A toy dinosaur's head has a lower jaw that hangs open by 10 degrees when it stands and is shut when it folds into a car. Positions are from the pivot with the jaw open: ahead, up, and out from the mid-plane, in mm.

- The head has a side plate on each side, 19.4 to 21.2 out, with a notch 4.2 wide, open upward, for the pivot. A rib in the cab closes each notch 2.2 up.
- A second rib, 4.7 behind and 1.0 up, at 22 to 24 out, can serve as the open stop.
- On folding, a fixed nose on the body, 5.9 to 8.1 ahead and 21.4 to 22.8 out, pushes up from below to shut the jaw.
- The body's side walls reach 19 out, and a slider passes inside 18.2 out.
- Upper teeth point down to 9 below, at 37, 46 and 58 ahead and about 20.5 out.
- A screwdriver must reach four screws with 4.8 mm head room: two 30 ahead and 14.5 out, two 60 ahead and 8 out.
- The legs leave 27 out on each side.
- Own weight; a child's pull of 90 N.
- 200,000 a year.

Nothing pushes this jaw open, so it should be light and fall open by itself. I mould it in ABS as an open tub with 1.5 mm walls, about 63 mm from pivot to chin.

Two 4 mm pegs point inward and snap into the head's notches; the cab's ribs then trap them, so there is no pin to fit. They end 19.6 mm out, 0.6 mm clear of the body's walls and 1.4 mm clear of the slider. A pull of 90 N in line with the pegs gives each 45 N, 2.9 mm from the jaw's wall. On a 4 mm peg that is 45 x 2.9/6.3 = 21 MPa in bending, about half of what ABS bears.

Each peg has a flat vane, 2 mm thick, that keeps the jaw central between the side plates. It ends 3 mm behind and ahead of the pivot, so it misses the stop rib and the body's nose. Longer vanes could use both, but they are too close to the pivot.

A pull at the chin shows it. With the jaw open, 90 N acts 57.5 mm ahead and the rib 4.7 mm behind, so the rib would take 90 x 57.5/4.7 = 1100 N and each peg (1100 + 90)/2 = 595 N. That is 270 MPa, six times what ABS bears; the pegs would break at about 14 N. Shut, with the nose 5.9 mm ahead, the jaw would fare little better.

So the stop is a hook, 3 x 7 mm, on the jaw's floor. It catches the floor of the head's throat, a pocket under the roof of the mouth with a slot in its front, 47 mm ahead. The hook takes 90 x 57.5/47 = 110 N and each peg only (110 - 90)/2 = 10 N. The load lies 5 mm behind the hook's middle, which makes 110 x 5/24.5 + 110/21 = 28 MPa. A rib spreads it along the jaw's floor, and the floor, bent to a V 6.5 mm deep, carries it 42 mm across: 110 x 42/4 = 1160 N mm on 40 mm3, or 29 MPa. The hook's barb needs a lifter in the mould, and the rib leaves a sink mark under the chin.

I ask the head's designer to make the throat's floor 3 mm thick instead of 1.5, up to 15.1 mm below the pivot, and to cut the slot no lower. Across the slot, a strip 5 mm wide then bears 110 x 9/4 = 248 N mm at 33 MPa; at 1.5 mm it would be 132 MPa.

To shut the jaw, I ask the leg's designer for a ledge on each leg, 3 mm thick and 10 mm wide, 27 to 37 mm ahead and reaching in to 21 mm out. In the folded car its top follows the jaw's underside: 25 mm below the pivot at its middle, and falling 12 degrees toward the front. At 50 mm ahead it would hang below the leg, close to the ground when the toy stands. A pull on the shut jaw acts 61 mm ahead, so the ledges take 90 x 61/32 = 172 N. Each bears 86 N on an arm of 5.5 mm, 86 x 5.5/15 = 32 MPa, and each peg (172 - 90)/2 = 41 N, or 19 MPa. Without the ledges nothing shuts the jaw.

The jaw goes on from below, before the cab. Its sides are sprung out 1.6 mm each to pass the head's plates, and it is held 2.5 mm forward until the hook is over the throat's floor; then it slides back and the pegs snap in. Over 25 mm of wall that is 1.5 x 1.5 x 1.6/25² = 0.6% strain, which ABS takes.

The rim carries three teeth a side, set 32, 41.5 and 52 mm ahead, so they pass between the upper ones. Two more stand at the chin. Swellings outside each side tooth remain within the room between the legs.

Two 5.2 mm holes in the floor let the screwdriver through to the rear screws, and the front ones lie just ahead of the open chin, so the head can be opened with the jaw in place.

The part in FreeCAD (millimetres):

```python
"""Jaw, drawn open: x forward, y to the left, z up. The pivot lies at x = 94.5, z = 38.7, not at the origin."""

import math
import FreeCAD as App
import Part
from FreeCAD import Vector

WALL = 1.5
JAW = (94.5, 38.7)
HEAD_ROOM_D = 4.8
C = "on curve"  # third entry of an outline point that a curve passes through


def side(p, y):
    return Vector(p[0], y, p[1])


def plan(p, z):
    return Vector(p[0], p[1], z)


def front(p, x):
    return Vector(x, p[0], p[1])


def polar(centre, radius, degrees):
    return (centre[0] + radius * math.cos(math.radians(degrees)), centre[1] + radius * math.sin(math.radians(degrees)))


def rect(u0, u1, v0, v1):
    return [(u0, v0), (u1, v0), (u1, v1), (u0, v1)]


def both(half):
    """A plan outline from its left half."""
    return half + [(x, -y) for x, y in reversed(half)]


def normals(points):
    """The inward normal of each side of an outline."""
    sides = list(zip(points, points[1:] + points[:1]))
    hand = math.copysign(1, sum(a[0] * b[1] - b[0] * a[1] for a, b in sides))
    return [(hand * (a[1] - b[1]) / math.dist(a, b), hand * (b[0] - a[0]) / math.dist(a, b)) for a, b in sides]


def inset(points, by):
    """The outline moved inward, by one distance or by one for each side."""
    ways, by, out = normals(points), by if isinstance(by, list) else [by] * len(points), []
    for k, p in enumerate(points):
        (ax, ay), (bx, by_), da, db = ways[k - 1], ways[k], by[k - 1], by[k]
        cross = ax * by_ - ay * bx
        out.append((p[0] + (da * by_ - db * ay) / cross, p[1] + (db * ax - da * bx) / cross))
    return out


def outline(view, points, level):
    corners = [k for k, p in enumerate(points) if len(p) == 2]
    edges = []
    for a, b in zip(corners, corners[1:] + [corners[0] + len(points)]):
        run = [view(points[k % len(points)], level) for k in range(a, b + 1)]
        edges.append((Part.LineSegment(*run) if len(run) == 2 else Part.Arc(*run)).toShape())
    return Part.Wire(edges)


def block(levels, wall=0.0):
    """A ruled loft through (level, plan outline) pairs. With wall: the room inside it, between two levels."""
    if wall:
        (h0, low), (h1, high) = levels
        steps = [(q[0] - p[0], q[1] - p[1]) for p, q in zip(low, high)]
        lean = [math.hypot(1, ((a[0] + b[0]) * n[0] + (a[1] + b[1]) * n[1]) / 2 / (h1 - h0))
                for a, b, n in zip(steps, steps[1:] + steps[:1], normals(low))]
        t = 1 - wall / abs(h1 - h0)
        end = [(p[0] + s[0] * t, p[1] + s[1] * t) for p, s in zip(low, steps)]
        by = [wall * s for s in lean]
        levels = [(h0, inset(low, by)), (h0 + (h1 - h0) * t, inset(end, by))]
    return Part.makeLoft([outline(plan, points, h) for h, points in levels], True, True)


def pad(points, foot, top, draft):
    """A plan outline that tapers from foot to top."""
    return block([(foot, points), (top, inset(points, abs(top - foot) * math.tan(math.radians(draft))))])


def prism(view, points, start, end):
    return Part.Face(outline(view, points, start)).extrude(view((0, 0), end) - view((0, 0), start))


def rod(view, at, d, start, end):
    way = view(at, end) - view(at, start)
    return Part.makeCylinder(d / 2, way.Length, view(at, start), way)


def flip(shape):
    return shape.mirror(Vector(0, 0, 0), Vector(0, 1, 0))


def pair(shape):
    """The shape and its mirror image on the right."""
    return [shape, flip(shape)]


def below(line, depth=-40):
    """All that lies under a side-view line, across the whole width."""
    return prism(side, [(line[0][0], depth), *line, (line[-1][0], depth)], -90, 90)


PALATE_SCREWS = [(154.7, 8), (124.5, 14.5)]
CHEEK_PLATE = (19.4, 21.2)  # y
JAW_PEG_D, JAW_VANE = 4, (-3, 3, 2)  # the vane on the jaw's peg: from, to, thickness; it misses the cab's stop rib and the body's nose


def leaning_plate(profile, y0, y1, foot, top):
    """A plate in the side view, y0 to y1 thick at the level foot, with draft toward top."""
    return prism(side, profile, y0 - 1, y1 + 1).common(pad(rect(-60, 200, y0, y1), foot, top, 0.55))


JAW_TUB = [(50, both([(80, 27), (147.5, 27), (154.4, 20)])), (0, both([(81, 21.8), (145.5, 21.8), (151.3, 16)]))]
JAW_DISC_R = 7
JAW_TOP = [(60, JAW[1]), (JAW[0] - JAW_DISC_R, JAW[1]), (*polar(JAW, JAW_DISC_R, 100), C), polar(JAW, JAW_DISC_R, 30), (105, 34.6), (110.6, 31.3), (116, 33.6), (118.5, 33),
           (125.4, 38), (126.5, 38.4, C), (127.3, 37.5), (128.5, 24.6), (131, 22.6), (135, 27.4), (136, 27.8, C), (136.7, 27.1), (138.8, 20.6),
           (145.5, 27.4), (146.5, 27.7, C), (147.2, 27), (149, 16.6), (152, 13.4), (190, 13.4)]
JAW_BOTTOM = [(60, JAW[1]), (JAW[0] - JAW_DISC_R, JAW[1]), (*polar(JAW, JAW_DISC_R, 225), C), polar(JAW, JAW_DISC_R, 280), (100, 31), (107, 14.5), (131.5, 4.5), (160, 14.2)]
JAW_FLOOR = [(70, 31.3), (131.6, 6.2), (160, 15.9)]
JAW_RIDGES = [(122.5, 15, 36), (134.3, 9.5, 25.5), (142.6, 11, 24)]  # x, foot and top of the swelling under each tooth
JAW_FLAT = 23.3
FRONT_TOOTH = (8.6, 23)  # y, tip
JAW_HOOK = [(117.5, 11.5), (143, 11.5), (143, 23.65), (140.5, 23.65), (140.5, 25.7), (142.5, 27.7), (150, 27.7), (150, 11.6), (131.6, 5.35), (117.5, 11.1)]  # with its rib along the floor
JAW_HOOK_HALF = 1.7  # half thickness at the foot; the draft leaves 3 mm at the barb


def jaw_side(z):
    (z1, high), (z0, low) = JAW_TUB
    return low[0][1] + (high[0][1] - low[0][1]) * (z - z0) / (z1 - z0)


def jaw_room():
    return block(JAW_TUB, WALL).cut(below(JAW_FLOOR))


def jaw_flat(y0, y1):
    return prism(front, [(y0, JAW[1]), (y0 + 0.16, 23), (y1 + 0.16, 23), (y1, JAW[1])], JAW[0] + JAW_VANE[0], JAW[0] + JAW_VANE[1])


def jaw_vane():
    back, ahead, thick = JAW_VANE
    end = CHEEK_PLATE[0] + 0.2  # it ends inside the head's side plate, 1.4 from the slider
    peg = rod(side, JAW, JAW_PEG_D, 25, end)
    peg = peg.makeFillet(0.4, [e for e in peg.Edges if abs(e.CenterOfMass.y - end) < 0.01])
    return peg.fuse(leaning_plate(rect(JAW[0] + back, JAW[0] + ahead, JAW[1] - thick / 2, JAW[1] + thick / 2), CHEEK_PLATE[1] + 0.1, 25.2, 37, 41))


def make_jaw():
    jaw = block(JAW_TUB)
    for x, foot, top in JAW_RIDGES:
        waist, proud = foot + 5, jaw_side(top) - 0.15
        ridge = block([(z, [(x + lean - w, jaw_side(z) - 0.3), (x + lean + w, jaw_side(z) - 0.3), (x + lean, y, C)])
                       for z, lean, w, y in ((foot, -1.5, 0.8, jaw_side(foot) - 0.1), (waist, -1, 4.2, proud - 0.1), (top, 1.5, 1.5, proud + 0.1))])
        jaw = jaw.fuse(pair(ridge))
    jaw = jaw.cut(jaw_room())
    # pivot pegs with their vanes, over a flat on each wall
    flat = jaw_flat(JAW_FLAT, 26).common(block(JAW_TUB, 0.3))
    jaw = jaw.fuse(pair(flat.fuse(jaw_vane()).removeSplitter()))
    jaw = jaw.cut(below(JAW_BOTTOM)).common(below(JAW_TOP))
    y, tip = FRONT_TOOTH
    tooth = block([(11, rect(147.3, 150.8, y - 4, y + 4)), (tip, rect(148.6, 150.4, y - 0.9, y + 0.9))])
    tooth = tooth.makeFillet(0.7, [e for e in tooth.Edges if e.CenterOfMass.z > 11.01])
    jaw = jaw.fuse(pair(tooth))
    # the open stop: it catches the floor of the head's throat
    jaw = jaw.fuse(leaning_plate(JAW_HOOK, -JAW_HOOK_HALF, JAW_HOOK_HALF, 5, 28))
    # holes for the driver
    return jaw.cut(pair(rod(plan, PALATE_SCREWS[1], HEAD_ROOM_D + 0.4, 4, 14)))


result = make_jaw()
Part.show(result)
```
